This adapter mounts a 65 mm lathe chuck on a small rotary table, and comes off to leave the table flat. Yearly need: 1,500.

- Table: centre hole 8 H7, 10 mm deep. M6 T-nuts, their threads 1.5 to 8 mm below the face, sit in four radial slots 9.5 mm deep, usable from 13 mm radius. Screws are M6 x 12 socket heads.
- Also suit three-slot tables, bolted at 30 mm radius.
- Chuck side, as on our small lathe: M14 x 1, 11 mm long, above a 20 mm register standing 2.5 mm off a flat shoulder.
- The chuck seats out to 13.5 mm radius, round a recess 20 H7, 3 mm deep; its ring turns 4.7 mm above the seat.
- Seat: at most 21 mm above the table.
- Load: 150 N sideways, 39.5 mm above the seat, and 3 N m of twist.
- The chuck is seated at 8 N m with 4.8 mm bars.
- Chips and oil.

True running decides how this is made: nose, register and shoulder are turned together from C45.

A 7.98 mm pilot, 6 mm long, centres the plate on the table. The 19.98 mm register centres the chuck with 0.02 to 0.04 mm of play in its H7 recess. A relief 2 mm long at the nose's root lets the thread finish clear of the register.

Screw heads 6 mm high would foul the chuck's ring, so they sink into 6.2 mm counterbores. With 3.3 mm left under them the plate is 9.5 mm thick. The 12 mm screws then reach 8.7 mm into the 9.5 mm slots: right through the nuts without touching bottom.

The four holes lie at 19 mm radius, where the 10.5 mm counterbores begin at 13.75 mm, just outside the chuck's seat. Three more at 30 mm serve three-slot tables. A 5 mm hole in the rim takes a bar, which holds the plate while the chuck is tightened.

The part in CadQuery (millimetres):

```python
"""Backplate."""

from math import cos, radians, sin
import cadquery as cq

SLIP = 0.02
BREAK = 0.3


def polar(r, angle):
    return r * cos(radians(angle)), r * sin(radians(angle))


TABLE_D = 80
PILOT_D = 8
PILOT_L = 6
BACK_T, BACK_EDGE, BACK_SEAT = 9.5, 1, (6.6, 10.5, 6.2)
BOLT_R = 19  # four holes for this table
SPARE_R, SPARE_ANGLE = 30, 222  # three holes for tables with three slots
NOSE_D, NOSE_L, NOSE_RELIEF = 14, 11, (12.5, 2)  # M14 x 1 chuck nose
REGISTER_D = 20
REGISTER_L = 2.5
NOSE_Z = BACK_T + REGISTER_L
BACK_BAR_ANGLE = 45  # a tommy bar holds the backplate while the other seats the chuck at 8 N m
BAR_D = 5
BAR_SINK = 6
BAR_DEEP = 8


def rod(d, z0, z1):
    return cq.Workplane("XY", origin=(0, 0, z0)).circle(d / 2).extrude(z1 - z0)


def radial(r, angle, z):
    return cq.Plane(origin=(*polar(r, angle), z), xDir=(0, 0, 1), normal=(*polar(1, angle), 0))


BACK_HOLES = [polar(BOLT_R, 90 * k) for k in range(4)] + [polar(SPARE_R, SPARE_ANGLE + 120 * k) for k in range(3)]

hole, seat, deep = BACK_SEAT
table = rod(TABLE_D, 0, BACK_T).faces(">Z").edges().chamfer(BACK_EDGE).faces("<Z").edges().chamfer(BREAK)
pilot = rod(PILOT_D - SLIP, -PILOT_L, 0).faces("<Z").edges().chamfer(BREAK)
register = rod(REGISTER_D - SLIP, BACK_T, NOSE_Z).faces(">Z").edges().chamfer(BREAK)
relief = rod(NOSE_RELIEF[0], NOSE_Z, NOSE_Z + NOSE_RELIEF[1])
nose = rod(NOSE_D, NOSE_Z + NOSE_RELIEF[1], NOSE_Z + NOSE_L).faces(">Z").edges().chamfer(BACK_EDGE)

plate = table.union(pilot).union(register).union(relief).union(nose)
plate = (
    plate.copyWorkplane(cq.Workplane(radial(TABLE_D / 2, BACK_BAR_ANGLE, BACK_T / 2)))
    .cskHole(BAR_D, BAR_SINK, 90, depth=BAR_DEEP)
)
plate = (
    plate.copyWorkplane(cq.Workplane("XY", origin=(0, 0, BACK_T)))
    .pushPoints(BACK_HOLES)
    .cboreHole(hole, seat, deep)
)

result = plate
```
